- Takes the end thrust of a hand-cranked worm, between a turning steel collar and a fixed cast iron hub.
- The gap between the two faces is 1.5 mm. It is not fixed: a screwed plug at the worm's other end sets the shaft's end play, 0.03 mm, and is turned in to take up wear.
- The collar is 20 mm across, with a 0.5 mm chamfer. The shaft through the washer is 13.97 mm.
- The hub's face is off centre: on its nearest side it ends 11.5 mm from the shaft's axis.
- Thrust up to 1,000 N, at no more than 60 rpm, in grease.
- It has to slip on over the shaft's end during assembly, and it should be the piece that wears.
- 1,500 a year.

Steel on iron would wear the two dear pieces, so a loose ring of tin bronze goes between them. CuSn12 runs well against both and is cheap to replace. It is turned and parted off from bar, 1.5 mm thick to fill the gap.

The bore is 15 mm, about 0.5 mm clear of the shaft all round, so the ring floats and lies flat on the hub. That float sets the outside too. At 22 mm the ring still covers the whole collar when it sits to one side, and it ends level with the hub's nearest edge: 11 + 0.5 = 11.5 mm.

The collar bears between 15 and 19 mm, which is 107 mm². At 1,000 N the pressure is 9.4 MPa, modest for greased bronze at hand speed.

The model, in OpenSCAD:

```openscad
// Thrust washer.

$fn = 96;

SHAFT_D = 14;
WORM_COLLAR = [20, 19.5];  // diameter, z
HUB_START = 21;
eps = 0.01;

module ring(bore, outside, start, end) {
    translate([0, 0, start])
        difference() {
            cylinder(d = outside, h = end - start);
            translate([0, 0, -eps])
                cylinder(d = bore, h = end - start + 2 * eps);
        }
}

ring(SHAFT_D + 1, WORM_COLLAR[0] + 2, WORM_COLLAR[1], HUB_START);
```
